Under a lifting robot's deck, this part passes the load to two lifting screws and holds two guide posts. There are two per robot, 240 a year.

Datum: its centre; x along it.
- It lies under the deck's 4 mm steel sheet, between two ribs whose inner faces are 566 mm apart.
- Lifting screws at x ±250, guide posts at x ±130. Each ends in a spigot 20 mm in diameter and 9 mm long, with two flats 16 mm apart that face ±x. The shoulders below are 30 mm (screws) and 40 mm (posts).
- M10 screws from above clamp everything to the shoulders.
- Spigots may stray 1 mm across the part, 0.3 mm along it.
- Each lifting screw pushes up with 3.1 kN, or about 9 kN if it jams, and must not turn under 30 N·m.

The flats do the work: a slot that fits them stops the screw turning, with no extra pin. Slots with corners like these are easy for a laser, so the bar is cut from 10 mm S355 and welded to the ribs and the sheet.

The screws' slots are 16.6 x 22 mm and the posts' 17 x 22 mm. That gives 1 mm of float across the bar and keeps the screws from turning more than slightly. The 10 mm thickness exceeds the 9 mm spigot, so the M10 screw clamps the bar and not the spigot's end.

Each lifting screw stands 33 mm from a rib, so 3.1 kN bends the bar with 102 N·m. On the 38 x 10 mm left beside a slot that is 162 MPa. In a jam, bar and welded sheet work together as 14 mm, at about 225 MPa. The bar is 60 mm wide, with its corners cut by 8 mm.

The model, in CadQuery:

```python
"""Deck bar. Takes two lifting screws and two guide posts by their flats; z = 0 is its underside."""

import cadquery as cq

DECK_FLOAT = 1  # of the posts and screws in the deck, which find their places before they are tightened
RIB_X = 283
BAR_W, BAR_T = 60, 10
JACK_X = 250
SPIGOT_D = 20
SPIGOT_FLATS = 16
GUIDE_X = 130
SCREW_SLOT, POST_SLOT = SPIGOT_FLATS + 0.6, SPIGOT_FLATS + 1  # across the flats, in the deck's bar
SIDES = (-1, 1)


def window(at, width, height, radius):
    return (
        cq.Workplane("XY")
        .center(*at)
        .rect(width, height)
        .extrude(BAR_T)
        .edges("|Z")
        .fillet(radius)
    )


bar = (
    cq.Workplane("XY")
    .box(2 * RIB_X, BAR_W, BAR_T, centered=(True, True, False))
    .edges("|Z")
    .chamfer(8)
)
for s in SIDES:
    bar = bar.cut(window((s * JACK_X, 0), SCREW_SLOT, SPIGOT_D + 2 * DECK_FLOAT, 1.5))
    bar = bar.cut(window((s * GUIDE_X, 0), POST_SLOT, SPIGOT_D + 2 * DECK_FLOAT, 1.5))

result = bar
```
